- First gear in the drive that bends a robot's wrist; it sits on a servo motor's shaft.
- Datum: the motor's mounting face. The shaft has a shoulder at 7 mm, then is 19 mm in diameter up to 55 mm, with a 6 × 6 mm key from 15 to 51 mm.
- Meshes with a 77-tooth spur gear of module 2, 14 mm wide, from 29 to 43 mm. Centre distance: 114 mm.
- Must come out with the motor through a 95 mm bore, which is only 89 mm wide, as cast, beyond its first 6 mm.
- No pressing or hammering onto the shaft, since the encoder sits at its other end.
- 9.55 N m rated, 21.5 N m peak, both directions, up to 3,800 rpm, in grease.
- 400 a year.

Centre distance and module fix the count: 2 × 114 / 2 − 77 = 37 teeth. The tips then measure 78 mm and pass the bore's narrow 89 mm with 5.5 mm to spare all round.

At peak the tooth force is 21.5 / 0.037 = 580 N. On 14 mm of face that is light in bending, so wear over years of reversals decides. I take 16MnCr5, turn and hob it, case-harden it and grind the bore.

A 36 mm hub, 22 mm long, reaches back to the shaft's shoulder and sets the teeth at 29 mm without a spacer. It is thinner than the tooth roots, so the hob runs out freely.

The 19 mm bore pushes on by hand. The key carries the torque, with nearly 6 mm of steel over its keyway. An M6 set screw opposite the key holds the pinion along the shaft, so nothing is ever pressed against the encoder.

The part in CadQuery (millimetres):

```python
"""J5 pinion. z = 0 is the hub's end, 7 mm from the motor's mounting face; z runs away from the motor."""

import math
import cadquery as cq

WRIST_MODULE = 2
WRIST_PINION_TEETH = 37
LEAD = 0.5  # every outer corner is broken

KEY_PLAY = 0.08  # a keyway of D10 on a key of h9: hubs are pushed onto the motors by hand, so that no press loads an encoder
KEY_WIDTH, KEY_HEIGHT, KEY_SUNK = 6, 6, 3.5  # a parallel key to DIN 6885, and how deep it lies in its shaft

BACKLASH = 0.02
PINION_START, J5_TEETH_AT, WRIST_WIDTH = 52, 74, 14  # the first two count from 45 mm behind the motors' mounting faces
HUB, BORE = 36, 19
SET_SCREW, SET_SCREW_AT = 6, 12


def tips(module, teeth):
    return module * (teeth + 2)


def tooth_gap(module, teeth, z0, z1):
    """One gap of an involute wheel as a hob with round tips leaves it, centred on +x."""
    pitch, press, round_r = module * teeth / 2, math.radians(20), 0.38 * module
    half = math.pi * module / 4 + BACKLASH * module / 2
    deep = 1.25 * module - round_r
    aside = half - deep * math.tan(press) - round_r / math.cos(press)

    def rolled(u, v, slope):
        """Where the hob's point, u aside and v under its pitch line, cuts the wheel."""
        roll = (v / slope - u) / pitch
        x, y = pitch - v, u + roll * pitch
        return x * math.cos(roll) + y * math.sin(roll), y * math.cos(roll) - x * math.sin(roll)

    flank_start = deep + round_r * math.sin(press)
    root = [
        rolled(aside + round_r * math.cos(a), deep + round_r * math.sin(a), math.tan(a))
        for a in (math.radians(a) for a in (89, 60, 40, 28, 20))
    ]
    flank = [
        rolled(half - v * math.tan(press), v, math.tan(press))
        for v in (flank_start - k * 0.42 * module for k in range(6))
    ]
    lower_root = [(x, -y) for x, y in reversed(root)]
    lower_flank = [(x, -y) for x, y in reversed(flank)]
    far, out = pitch + 2 * module, flank[-1][1]
    return (
        cq.Workplane("XY", origin=(0, 0, z0))
        .moveTo(*root[0])
        .spline(root[1:], includeCurrent=True)
        .spline(flank[1:], includeCurrent=True)
        .lineTo(far, out)
        .lineTo(far, -out)
        .lineTo(*lower_flank[0])
        .spline(lower_flank[1:], includeCurrent=True)
        .spline(lower_root[1:], includeCurrent=True)
        .close()
        .extrude(z1 - z0)
    )


hub_length = J5_TEETH_AT - PINION_START
length = hub_length + WRIST_WIDTH
hub_r, tip_r, bore_r = HUB / 2, tips(WRIST_MODULE, WRIST_PINION_TEETH) / 2, BORE / 2

# The turned blank
pinion = (
    cq.Workplane("XZ")
    .polyline([
        (hub_r - LEAD, 0),
        (hub_r, LEAD),
        (hub_r, hub_length),
        (tip_r - LEAD, hub_length),
        (tip_r, hub_length + LEAD),
        (tip_r, length - LEAD),
        (tip_r - LEAD, length),
        (bore_r + LEAD, length),
        (bore_r, length - LEAD),
        (bore_r, LEAD),
        (bore_r + LEAD, 0),
    ])
    .close()
    .revolve(360, (0, 0), (0, 1))
)

# Teeth
gap = tooth_gap(WRIST_MODULE, WRIST_PINION_TEETH, hub_length - 0.5, length + 0.5).val()
gaps = (
    cq.Workplane("XY")
    .polarArray(0, 180 / WRIST_PINION_TEETH, 360, WRIST_PINION_TEETH)
    .eachpoint(lambda place: gap.moved(place))
)
pinion = pinion.cut(gaps)

# Keyway, on the +x side
keyway_top = bore_r - KEY_SUNK + KEY_HEIGHT + 0.2
pinion = pinion.cut(
    cq.Workplane("XY", origin=(0, 0, -1))
    .box(keyway_top, KEY_WIDTH + KEY_PLAY, length + 2, centered=(False, True, False))
)

# Set screw, opposite the key; it holds the hub along a motor's shaft
pinion = pinion.cut(
    cq.Workplane("YZ", origin=(0, 0, SET_SCREW_AT))
    .circle(SET_SCREW / 2)
    .extrude(-(hub_r + 0.5))
)

result = pinion
```
